Design the seat under which a wheel unit's bearing block is bolted to a swinging axle. It also ends two movements.

- Datum: the middle of the block's top face, 210 x 50 mm. The block has 22 mm holes for M20 bolts at x = ±80, and a 12 mm dowel in the middle that stands 18 mm proud.
- The block pushes up with 39 kN. A 30 mm axle plate stands on the seat along y = 0.
- The unit rocks about an axis 76 mm below the datum. Its side plate, with its top edge 6 mm down, lies at y = -62 to -42. The seat must stop it at 3 degrees.
- A fixed frame edge lies 40 mm above the datum, at y = 26 to 46. The seat must meet it when the axle's swing has raised the seat's outer end by 10 mm.
- Seats in a pair must lie in one plane. 24 a year.

The two stops set most of this block's shape. Its top must lie 10 mm under the frame edge, so it is 30 mm thick. It is 100 mm wide, reaching y = 50, which puts it under the whole frame edge. On the other side it reaches y = -50 and covers 8 mm of the rocking side plate. That plate has 6 mm to rise, and 6 / 112.5 is 3 degrees, so the seat is 225 mm long.

The load only presses block and seat together, at 39 kN / (210 x 50) = 3.7 MPa. S355 bar, 100 x 35 mm and sawn to length, is ample and welds to the axle plate. The extra 5 mm is faced off its lower face afterwards, which leaves the 30 mm.

The M20 threads go right through at x = ±80. The 12 mm dowel hole is 21 mm deep, enough for the dowel's 18. The lower face, threads and dowel hole are finished after welding, together with the other seat of the pair, because weld heat would tilt them.

The part in FreeCAD (millimetres):

```python
"""Swing seat."""

import FreeCAD as App
import Part
from FreeCAD import Vector

DOWEL_HOLE = 21
BLOCK_BOLT_X = 80
TRUNNION_SEAT = (225, 100, 40)
SWING_GAP = 10


def blind_hole(at, way, d, depth):
    hole = Part.makeCylinder(d / 2, depth, at, way)
    tip = Part.makeCone(d / 2, 0, 0.3 * d, at + way * depth, way)
    return hole.fuse(tip)


def trunnion_seat(high):  # a bogie's two are faced in one plane after welding
    length, width = TRUNNION_SEAT[:2]
    seat = Part.makeBox(length, width, high, Vector(-length / 2, -width / 2, 0))
    for x in (-BLOCK_BOLT_X, BLOCK_BOLT_X):
        seat = seat.cut(Part.makeCylinder(20 / 2, high, Vector(x, 0, 0)))
    return seat.cut(blind_hole(Vector(0, 0, 0), Vector(0, 0, 1), 12, DOWEL_HOLE))


SWING_SEAT_T = TRUNNION_SEAT[2] - SWING_GAP


def make_swing_seat():
    return trunnion_seat(SWING_SEAT_T)


result = make_swing_seat()
Part.show(result)
```
